An instrument cart stands on four corner posts 70 mm square, and this panel closes one of its short sides and braces it. The posts are 660 mm apart; their M6 threads lie 43 mm behind their outer faces, at 190 and 726 mm above the floor. Below, at 110 mm, two castor plates have M6 threads 600 mm apart, and above, at 805 mm, the cart's top rests on the panel and is screwed from underneath by two M4 screws 500 mm apart; both rows are also 43 mm in from the outside. Two feet of the instrument stand near this side and bring it 800 N. The cart is rolled about a laboratory and wiped down. Eighty panels are needed annually.

A flat sheet would close the side but not carry it. I fold all four edges of a 1.5 mm steel sheet inward, so that the panel works as a shear plate between the posts and needs no separate rails.

The flanges are 55 mm deep. The face lies 1 mm behind the posts' faces, so the screws come 42 mm into the flanges, and nearly 10 mm of sheet remains beyond their holes.

If the castor plates carried nothing, the 800 N would go into the posts through four M6 screws. At 200 N each, the hole edges see 200 / (6 × 1.5) = 22 N/mm². In fact the lower flange also rests on the castor plates.

All holes are in the flanges, so the outside stays smooth. The panel is 660 mm wide and 695 high, laser-cut, folded and powder coated.

The model, in FreeCAD:

```python
"""Cart side. It lies on its outer face, which is z = 0 and stands 1 behind the posts' faces; x runs along the side from its middle, and y is the height above the floor."""

import FreeCAD as App
import Part
from FreeCAD import Vector
import math

POST = 70
POST_Z = 110
BOLT_DEPTH = 43
CASTOR_BOLT = POST + 30
DOOR_DEPTH = 1
CART_DEEP = 800
CART_H = 810
CART_TOP_T = 5
CART_PANEL_T = 1.5
CART_FLANGE = 55
CART_BOLTS, CART_TOP_BOLT = (190, 726), 150
RIGHT, LEFT, BACK, FRONT, UP = (Vector(*v) for v in ((1, 0, 0), (-1, 0, 0), (0, 1, 0), (0, -1, 0), (0, 0, 1)))
THREADS = {2: (0.4, 2.4, 4.4), 3: (0.5, 3.4, 6.5), 4: (0.7, 4.5, 8), 5: (0.8, 5.5, 10), 6: (1, 6.6, 11), 12: (1.75, 13.5, 20)}  # pitch, clearance hole, counterbore


def span(size, middle=0):
    return middle - size / 2, middle + size / 2


def size_of(pair):
    return pair[1] - pair[0]


def block(x, y, z):
    return Part.makeBox(size_of(x), size_of(y), size_of(z), Vector(x[0], y[0], z[0]))


def rods(points, way, d, length):
    return [Part.makeCylinder(d / 2, length, Vector(*p), way) for p in points]


def clear(points, way, m, depth):
    """Clearance holes for screws of size m."""
    return rods(points, way, THREADS[m][1], depth)


def flange(start, along, length, out, up, height, t):
    """A right-angle fold with an inside radius of t. It begins at start on the outer face and stands height above that face."""
    def point(u, v):
        return start + out * u + up * v

    def bend(r):
        c = r * math.sqrt(0.5)
        return Part.Arc(point(0, 2 * t - r), point(c, 2 * t - c), point(r, 2 * t)).toShape()

    section = Part.Wire([
        bend(2 * t),
        Part.makeLine(point(2 * t, 2 * t), point(2 * t, height)),
        Part.makeLine(point(2 * t, height), point(t, height)),
        Part.makeLine(point(t, height), point(t, 2 * t)),
        bend(t),
        Part.makeLine(point(0, t), point(0, 0)),
    ])
    return Part.Face(section).extrude(along * length)


def pan(x, y, t, left=0, right=0, front=0, back=0):
    """A sheet on z = 0 with outside sizes x and y, whose edges are folded up to the heights given."""
    x = (x[0] + 2 * t * bool(left), x[1] - 2 * t * bool(right))
    y = (y[0] + 2 * t * bool(front), y[1] - 2 * t * bool(back))
    sheet = block(x, y, (0, t))
    folds = []
    for height, start, length, along, out in (
        (left, (x[0], y[0]), size_of(y), BACK, LEFT),
        (right, (x[1], y[0]), size_of(y), BACK, RIGHT),
        (front, (x[0], y[0]), size_of(x), RIGHT, FRONT),
        (back, (x[0], y[1]), size_of(x), RIGHT, BACK),
    ):
        if height:
            folds.append(flange(Vector(start[0], start[1], 0), along, length, out, UP, height, t))
    return sheet.multiFuse(folds).removeSplitter() if folds else sheet


def cart_panel(side):
    width, hole, heights = side - 2 * POST, BOLT_DEPTH - DOOR_DEPTH, (POST_Z, CART_H - CART_TOP_T)
    panel = pan(span(width), heights, CART_PANEL_T, *[CART_FLANGE] * 4)
    holes = clear([(-width / 2, z, hole) for z in CART_BOLTS], RIGHT, 6, width)
    holes += clear([(x, heights[0], hole) for x in span(side - 2 * CASTOR_BOLT)], BACK, 6, CART_PANEL_T)
    holes += clear([(x, heights[1], hole) for x in span(side - 2 * CART_TOP_BOLT)], FRONT, 4, CART_PANEL_T)
    return panel.cut(holes)


result = cart_panel(CART_DEEP)
Part.show(result)
```
